A small geared motor, shaft down, moves a shuttle to and fro by a crank. Heights are measured up from the shaft's end.

- Shaft: 5 mm in diameter, with two flats 3 mm apart over its last 6 mm.
- Shuttle: stroke 42 mm for half a turn. Its cross slot is 3.25 mm wide and lies from -5 to -1 mm.
- Ceiling: at 8.5 mm. Further than 12 mm from the axis the motor's screws, a sensor (down to 4.5 mm) and a sliding stripper (down to 4.3 mm) hang lower, and nothing may rise above 4.3 mm.
- The sensor detects reflected light from the crank's outer end, above the slot, in the home position.
- Torque: 35 N mm in use, 60 N mm peak, in both directions, without slipping.
- Dry, indoors.
- 800 a year.

Half the 42 mm stroke gives a throw of 21 mm. At peak torque the pin pushes with 60 / 21 = 2.9 N at mid-stroke. Toward the ends its lever shrinks: 5 degrees short of them, a jammed shuttle takes 60 / (21 x sin 5°) = 33 N. The slot's middle lies 4.65 mm below the arm's, so this bends the arm with 153 N mm, or 13 N/mm² in a section of 6.4 x 3.3 mm. Strength and stiffness are still easy, and the room above decides the shape.

The hub is 13 mm across and 7.8 mm high, which leaves 0.7 mm under the ceiling. The arm is only 3.3 mm thick and 6.4 mm wide, so its end passes 1.2 mm below the sensor and 1 mm below the stripper. Hub and arm are milled in one piece from aluminium 6061-T6, whose bare surface reflects well.

The 5 mm bore is round. An M3 set screw, 4.3 mm up and opposite the arm, bears on one of the shaft's flats and carries the torque in both directions. The hub gives it 4 mm of thread.

A 2.98 mm hole at the arm's end takes a 3 mm steel dowel as a press fit. The dowel wears better in the slot than an aluminium pin would.

The part in CadQuery (millimetres):

```python
"""Crank."""

import cadquery as cq

DOWEL_SEAT = 2.98
CAN_SHAFT = (5, 10)
CRANK_R = 21
CRANK_HUB, CRANK_ARM, CRANK_SCREW_Z = (13, 7.8), (6.4, 3.3), 4.3


def make_crank():
    (hub_d, hub_l), (width, thickness) = CRANK_HUB, CRANK_ARM
    arm = cq.Workplane("XY").center(-CRANK_R / 2, 0).slot2D(CRANK_R + width, width).extrude(thickness)
    part = (
        cq.Workplane("XY")
        .circle(hub_d / 2)
        .extrude(thickness)
        .union(arm)
        .edges("|Z")
        .filter(lambda e: -hub_d / 2 < e.Center().x < 0)
        .fillet(3.5)
    )
    hub = cq.Workplane("XY").circle(hub_d / 2).extrude(hub_l)
    shaft = cq.Workplane("XY").circle(CAN_SHAFT[0] / 2).extrude(hub_l)
    dowel = cq.Workplane("XY").center(-CRANK_R, 0).circle(DOWEL_SEAT / 2).extrude(thickness)
    screw = cq.Workplane("YZ", origin=(0, 0, CRANK_SCREW_Z)).circle(3 / 2).extrude(hub_d)
    return part.union(hub).cut(shaft).cut(dowel).cut(screw)


result = make_crank()
```
